Two suspension arms of a heavy carrier are joined by a pin in a spherical bearing. This piece holds the bearing on the end of one arm and also stops the arm's upward swing.

Datum: the bearing's centre; Z along the pin toward the other arm, Y up.

- Bearing: outer ring 30 diameter, 10 wide; ball 14 wide, for a 16 pin.
- Own arm: end face at Z −7.5, 48 wide, 25 high, centred on the datum, with a notch 24 wide for the pin's end.
- The arm pivots about a level axis square to the pin, at Z −220. At 2.6° upward this piece must meet a fixed plate that lies at Y 57.5.
- The other arm is at Z 12; a part passes 29 to one side.
- Load: 4.6 kN vertically, either way.
- 120 a year, indoors.

The eye is a 15 mm plate of S355, laser cut, welded flat against the arm's end and bored only then, so that welding cannot pull the bearing seat out of place.

It is 48 mm wide, like the arm. The bearing is pressed into a 29.98 mm seat, 12.5 mm deep, from the side away from the arm. A 2.5 mm shoulder with a 27 mm bore stops it, which puts the bearing in the middle of the plate.

Beside the bore two strips of 9 mm remain. The section through the centre is about 278 mm², so 4.6 kN gives 17 MPa.

The top edge is the stop. At 2.6° the front corner, 227.5 mm from the pivot, has risen 10.3 mm. The edge therefore stands 57.5 − 10.3 = 47.2 mm above the pin.

In front, 4.5 mm stays free to the other arm.

The model, in build123d:

```python
"""Link eye. Welded to the end of its own arm, the rocker, and then bored. Its top meets the fixed plate at the end of the arm's upward swing."""

import math
from build123d import *

def polar(r, angle):
    return r * math.cos(math.radians(angle)), r * math.sin(math.radians(angle))


SHEET = 2
LEAD_IN = 0.8
GRIP = 0.02
SHELF_Z = 282
TOP_PLATE = 15
AXLE_PLATE = 20
FRAME_TOP = SHELF_Z - SHEET
UNDER_TOP = FRAME_TOP - TOP_PLATE
CASTER_HEIGHT = 200
AXLE_TOP = CASTER_HEIGHT + AXLE_PLATE
ROCKER = 25
ROCKER_Y = 220
ROCKER_SWING = 2.6
ROCKER_Z = AXLE_TOP - ROCKER / 2
LINK_EYE = (48, 15)
LINK_BEARING = (30, 10)


def level(z):
    return Plane.XY.offset(z)


def holes(face, spots, diameter, depth):
    """Flat-bottomed or through holes."""
    with BuildSketch(face) as sketch:
        with Locations(*spots):
            Circle(diameter / 2)
    extrude(sketch.sketch, -depth, mode=Mode.SUBTRACT)


def sunk(face, spots, section):
    """A turned cutter of section (r, z), sunk at each spot."""
    tool = Solid.revolve(Face(Wire.make_polygon([(r, 0, z) for r, z in section])), 360, Axis.Z)
    with Locations(*[face.location * Pos(p) for p in spots]):
        add(tool, mode=Mode.SUBTRACT)


def lead_in(face, diameter):
    """The chamfer at the mouth of a milled bore."""
    sunk(face, [(0, 0)], [(0, 0), (diameter / 2 + LEAD_IN, 0), (diameter / 2, -LEAD_IN), (0, -LEAD_IN)])


def swung(y, z):
    """Height of a point that lies y beside a rocker's pivot and z above it, at the end of the swing."""
    cos, sin = polar(1, ROCKER_SWING)
    return ROCKER_Z + z / cos + y * sin / cos


LINK_SEAT, LINK_SHOULDER = (LINK_BEARING[0] - GRIP, (LINK_EYE[1] + LINK_BEARING[1]) / 2), 27

width, thickness = LINK_EYE
with BuildPart() as part:
    with BuildSketch(level(-thickness / 2)) as sketch:
        with Locations((0, -width / 2)):
            Rectangle(width, width / 2 + UNDER_TOP - swung(ROCKER_Y + thickness / 2, 0), align=(Align.CENTER, Align.MIN))
        fillet(sketch.vertices().group_by(Axis.Y)[0], 8)
    extrude(amount=thickness)
    top = level(thickness / 2)
    holes(top, [(0, 0)], LINK_SHOULDER, thickness)
    holes(top, [(0, 0)], *LINK_SEAT)
    lead_in(top, LINK_SEAT[0])

result = part.part
```
